A 720 g battery pack stands upright in a well under a robotic mower and must not rattle as the mower crosses rough lawn. Between the pack's top and the well's roof there is a gap of 3 mm, to be filled by one piece fixed to the pack before it goes in. From the axle's centre line, y rearward, the pack's top is 40 mm wide from y -45 to 12 and 79 mm wide from there to 51. A cable hole of 16 mm in the roof, centred at x 29, y -18, must stay open. The place is dry. 20,000 pieces a year.

The gap varies with two mouldings and a pack, so the filler has to be springy. Foam 4 mm thick is squeezed by 1 mm, a quarter of its height, and still presses if the gap opens by half a millimetre.

The pad is 34 × 60 mm, or about 2,000 mm². A foam that gives 10 kPa at that squeeze presses with 20 N, nearly three times the pack's weight of 7 N.

At 34 mm wide it fits the narrow part of the pack's top, and its edge stays 4 mm from the cable hole. It runs from y -22 to 38, across the middle of the pack, so the pack does not rock.

A steel-rule die cuts it from sheet. Its corners have a 4 mm radius, so they don't peel as the pack slides in.

The model, in build123d:

```python
"""Battery pad."""

import math
from build123d import *

def tan(degrees):
    return math.tan(math.radians(degrees))


def whole(half):
    """An outline from the corners of its left half, given from front to rear."""
    return list(half) + [(-c[0], *c[1:]) for c in half[::-1] if c[0]]


def oblong(width, y0, y1, radius):
    return whole([(width / 2, y0, radius), (width / 2, y1, radius)])


PAD_T = 4


def inset(corners, by):
    """The corners (x, y, radius) of an anticlockwise outline, moved inward."""
    out = []
    for before, here, after in zip(corners[-1:] + corners[:-1], corners, corners[1:] + corners[:1]):
        a, b = (Vector(*here[:2]) - Vector(*before[:2])).normalized(), (Vector(*after[:2]) - Vector(*here[:2])).normalized()
        spot = Vector(*here[:2]) + Vector(-a.Y - b.Y, a.X + b.X) * (by / (1 + a.dot(b)))
        radius = here[2] if len(here) > 2 else 0
        out.append((spot.X, spot.Y, radius and max(radius - math.copysign(1, a.cross(b).Z) * by, 0.4)))
    return out


def outline(corners, plane=Plane.XY):
    """A closed wire through corners (x, y) or (x, y, radius)."""
    ends, edges = [], []
    for before, here, after in zip(corners[-1:] + corners[:-1], corners, corners[1:] + corners[:1]):
        at, radius = Vector(*here[:2]), here[2] if len(here) > 2 else 0
        a, b = (Vector(*before[:2]) - at).normalized(), (Vector(*after[:2]) - at).normalized()
        half = math.acos(max(a.dot(b), -1)) / 2
        run = radius / math.tan(half)
        ends.append((at + a * run, radius and at + (a + b).normalized() * (radius / math.sin(half) - radius), at + b * run))
    for (start, crown, end), following in zip(ends, ends[1:] + ends[:1]):
        if isinstance(crown, Vector):
            edges.append(Edge.make_three_point_arc(start, crown, end))
        edges.append(Edge.make_line(end, following[0]))
    return plane.from_local_coords(Wire(edges))


def block(corners, z0, z1, draft=0.0, plane=Plane.XY):
    """An outline drawn at z0 and extruded to z1, narrowing by the draft."""
    if not draft:
        return Solid.extrude(Face(outline(corners, plane.offset(z0))), plane.z_dir * (z1 - z0))
    return Solid.make_loft([outline(corners, plane.offset(z0)), outline(inset(corners, abs(z1 - z0) * tan(draft)), plane.offset(z1))], ruled=True)


BATTERY_PAD = oblong(34, -22, 38, 4)  # sticks on the pack, and the roof of the well squeezes it by a quarter

with BuildPart() as pad:
    add(block(BATTERY_PAD, 0, PAD_T))

result = pad.part
```
